- Carries the foam back pad of a child's gait trainer on two sliding posts.
- Datum: the pad's middle. The pad is 220 mm wide and 246 mm high, lies flat on the front and is glued there.
- Posts: 16 mm round, on the vertical centreline, 28 mm below and 52 mm above the datum. Each ends in an M6 thread. The pad has hollows 14 mm wide and 5 mm deep there.
- Fully back, this part's rear face rests on a flat plate and stops the travel.
- Load: the child leans back with 200 N, up to 75 mm to either side.
- Keep it light, since it is moved by hand.
- One per trainer, 100 a year.

The foam needs support over most of its back, but not right to its edge, where a hard rim could be felt. A board of 150 x 170 mm stays 35 mm or more inside the pad all round.

Both posts stand on the centreline, so a child who leans to one side bends the board across its width. I keep a 40 mm web between the posts and cut a window 36 x 126 mm on each side, which takes out about a third of the weight. Bridges 22 mm high remain above and below. With 200 N at the board's edge, 55 mm from the web, the two bridges see 94 MPa at 4 mm thick. 6061 bears that easily.

Two 6.6 mm holes take M6 screws from the front, whose heads sink into the pad's hollows. The rear stays flat, to rest on the plate. The board is laser-cut, with 25 mm corners, and tumbled.

The model, in CadQuery:

```python
"""Back board. Carries the back pad; x runs across, y up, and the pad lies on z = 0."""

import cadquery as cq

BACK_PAD_Z = 773
BACK_BOARD = (150, 170, 4)
BACK_POST_Z = (745, 825)
CLEAR = {3: 3.4, 4: 4.5, 5: 5.5, 6: 6.6, 8: 9}
SIDES = (-1, 1)


width, height, t = BACK_BOARD

windows = (
    cq.Workplane("XY")
    .pushPoints([(s * 38, 0) for s in SIDES])
    .rect(36, height - 44)
    .extrude(t)
    .edges("|Z")
    .fillet(12)
)

board = (
    cq.Workplane("XY")
    .box(width, height, t, centered=(True, True, False))
    .edges("|Z")
    .fillet(25)
    .cut(windows)
    .faces(">Z")
    .workplane(origin=(0, 0, t))
    .pushPoints([(0, z - BACK_PAD_Z) for z in BACK_POST_Z])
    .hole(CLEAR[6])
)

result = board
```
